An interlock lever of about 0.2 kg needs a pivot above a cam indexer, in clean air at 20 to 25 °C; 60 are built a year. From the cam shaft's axis on the base's top face, the pivot runs along y at x = −26, height 123, in two ball bearings 13 mm across and 5 wide with outer faces at y = 32.5 and 72.5; the lever's hub lies between y = 39.1 and 64.4, reaches 11.5 mm below the pivot as it swings up by 19°, and comes to rest with its heel against a face at x = −16, height 105 to 108, below which two M3 screws at y = 46 and 62, height 57.5, hold a sensor bracket. Cams sweep a radius of 89.5 mm up to height 26 and a flag 47 mm up to 38, a motor reaches y = 30.5, its shelf, between heights 51 and 70.5, is cut back to x = −41 behind y = 31 with a 4 mm radius in the corner, and a cable tower's front face at y = 101 offers support.

The pivot must stand over turning cams, so its support has to reach in from behind them. The wall is milled from one 24 mm plate of 6061 and anodised.

- **Leg:** it is only 10 mm thick, from y = 91 to 101, and passes the cams with 2.9 mm to spare.
- **Body:** from height 50 it extends forward over the cams, 12 mm above the flag. It ends at y = 32.5, 2 mm from the motor and 1.5 mm from the shelf, which also runs 1 mm beside its left face. A sharp front left edge would clear the radius in the shelf's corner by only 0.1 mm, while the screws' clearance holes let the wall shift by 0.25 mm. That edge therefore has a 1 mm chamfer, which leaves 0.6 mm.
- **Fork:** two cheeks, 25.5 mm apart, leave the hub 0.1 mm on each side. The floor lies 15 mm below the pivot, and its 3.5 mm corner radii start 11.5 mm below, so the hub swings free.
- **Bearing seats:** both cheeks are bored in line to 12.99 mm, a light press fit. At least 3.5 mm of metal surrounds each bearing.
- **Fixing:** one M5 screw holds the foot, and two enter the rear face from the tower, which steadies the tall wall.

The right side is flat at x = −16 and serves as the heel's stop and the sensor bracket's seat.

The model, in build123d:

```python
"""Lever wall. The origin is on the base's top face, 100 mm to the right of the cam shaft's axis, which stands at x = -100, y = 0; z is up."""

from build123d import *

UP = (0, 0, 1)
RIGHT = (1, 0, 0)
LEFT = (-1, 0, 0)
BACK = (0, 1, 0)
FRONT = (0, -1, 0)
CUT = Mode.SUBTRACT


class Screws:
    """A set of like screws: seats are under the heads, way is where the shanks point, and sunk is the depth of the counterbore."""
    def __init__(self, standard, d, length, way, seats, sunk=0):
        self.standard, self.d, self.length, self.way, self.seats, self.sunk = standard, d, length, way, seats, sunk


CAP = "ISO4762"
PITCH = {2: 0.4, 2.5: 0.45, 3: 0.5, 4: 0.7, 5: 0.8, 6: 1}
BEARINGS = {"686": (6, 8.2, 13, 5), "6003": (17, 22.8, 35, 10), "6805": (25, 28.8, 37, 7), "6902": (15, 19.2, 28, 7), "6903": (17, 21.2, 30, 7),
            "thin": (114.3, 118.7, 127, 6.35)}  # bore, inner ring, outside, width
PRESS = 0.02
LEAD_IN = 0.5
MILL_RADIUS = 3.5
BASE_THICK = 15
TOWER = ((-178, -113.5), (101, 116), (6, 168.5))
TOWER_SCREWS = Screws(CAP, 5, 20, FRONT, [(x, TOWER[1][1] - 5.5, z) for x, z in [(-171, 19.5), (-171, 58), (-125, 73), (-125, 105)]], 5.5)
LEVER_WALL_X, LEVER_WALL_TOP, CHEEK_Y, FORK_Y, FORK_Z = (-140, -116), 110, (32.5, 72.5), (39, 64.5), (108, 133)
LEVER_WALL = [(101, 0), (101, LEVER_WALL_TOP), (CHEEK_Y[1], LEVER_WALL_TOP, MILL_RADIUS), (CHEEK_Y[1], FORK_Z[1]), (FORK_Y[1], FORK_Z[1]), (FORK_Y[1], FORK_Z[0], MILL_RADIUS),
              (FORK_Y[0], FORK_Z[0], MILL_RADIUS), (FORK_Y[0], FORK_Z[1]), (CHEEK_Y[0], FORK_Z[1]), (CHEEK_Y[0], 50), (91, 50, 6.5), (91, 0)]
LEVER_WALL_CHAMFER = 1  # on the front left edge, which passes the radius in the motor shelf's corner
LEVER_PIVOT, LEVER_PIN = (-126, 123), (6, 40)
LEVER_SEAT = BEARINGS["686"][2] - PRESS / 2  # bored through both cheeks
LEVER_SEATS = [((LEVER_PIVOT[0], y, LEVER_PIVOT[1]), way) for y, way in zip(CHEEK_Y, (BACK, FRONT))]
FOOT_SCREWS = Screws(CAP, 5, 20, UP, [(x, y, 5.5 - BASE_THICK) for x, y in [
    (-36, -87), (-26, -71), (21, -71), (42, -72), (-15, 71), (40, 71), (-203.5, -30), (-203.5, 55), (-171, 78),
    (2, 123), (16, 135), (-12, 105.5), (40, 105.5), (59, 105.5), (-128, 96)]], 5.5)
BRACKET_THICK = 2
LEVER_BRACKET_SCREWS = Screws(CAP, 3, 8, LEFT, [(LEVER_WALL_X[1] + BRACKET_THICK, y, 57.5) for y in (46, 62)])


def outline(corners):
    """A polygon; a third number rounds that corner."""
    with BuildSketch() as sketch:
        with BuildLine():
            Polyline([c[:2] for c in corners], close=True)
        make_face()
        for x, y, radius in (c for c in corners if len(c) == 3):
            fillet(sketch.vertices().sort_by_distance((x, y, 0))[0], radius)
    return sketch.sketch


def prism(shape, span, axis="z", mode=Mode.ADD):
    """Extrudes corners or a sketch, drawn in (x, y), (x, z) or (y, z), over a span of the third axis."""
    plane, way = {"z": (Plane.XY, UP), "y": (Plane.XZ, BACK), "x": (Plane.YZ, RIGHT)}[axis]
    sketch = outline(shape) if isinstance(shape, list) else shape
    extrude(Pos(Vector(way) * span[0]) * (plane * sketch), span[1] - span[0], dir=way, mode=mode)


def rounds(starts, way, d, length, mode=Mode.ADD):
    with Locations(*[Plane(start, z_dir=way) for start in starts]):
        Cylinder(d / 2, length, align=(Align.CENTER, Align.CENTER, Align.MIN), mode=mode)


def drill(starts, way, d, depth):
    rounds(starts, way, d, depth, CUT)


def some(screws, *numbers):
    return Screws(screws.standard, screws.d, screws.length, screws.way, [screws.seats[n] for n in numbers], screws.sunk)


def tap(*sets, through=0):
    """Tapped holes: the thread runs 1.5 pitches past the screw's tip, and the drill 3 more."""
    for s in sets:
        drill(s.seats, s.way, s.d, s.length + 1.5 * PITCH[s.d] + through)
        if not through:
            drill(s.seats, s.way, s.d - PITCH[s.d], s.length + 4.5 * PITCH[s.d])


def seat_bore(mouth, way, d, deep, lead_in=LEAD_IN):
    """A bore that fits, with a lead-in at its mouth."""
    drill([mouth], way, d, deep)
    with Locations(Plane(mouth, z_dir=way)):
        Cone(d / 2 + lead_in, d / 2, lead_in, align=(Align.CENTER, Align.CENTER, Align.MIN), mode=CUT)


with BuildPart() as p:
    prism(LEVER_WALL, LEVER_WALL_X, "x")
    chamfer(p.edges().sort_by_distance((LEVER_WALL_X[0], CHEEK_Y[0], LEVER_WALL_TOP))[0], LEVER_WALL_CHAMFER)
    for mouth, way in LEVER_SEATS:
        seat_bore(mouth, way, LEVER_SEAT, LEVER_PIN[1] / 2, 0.3)
    tap(some(FOOT_SCREWS, 14), some(TOWER_SCREWS, 2, 3), LEVER_BRACKET_SCREWS)

result = p.part
```
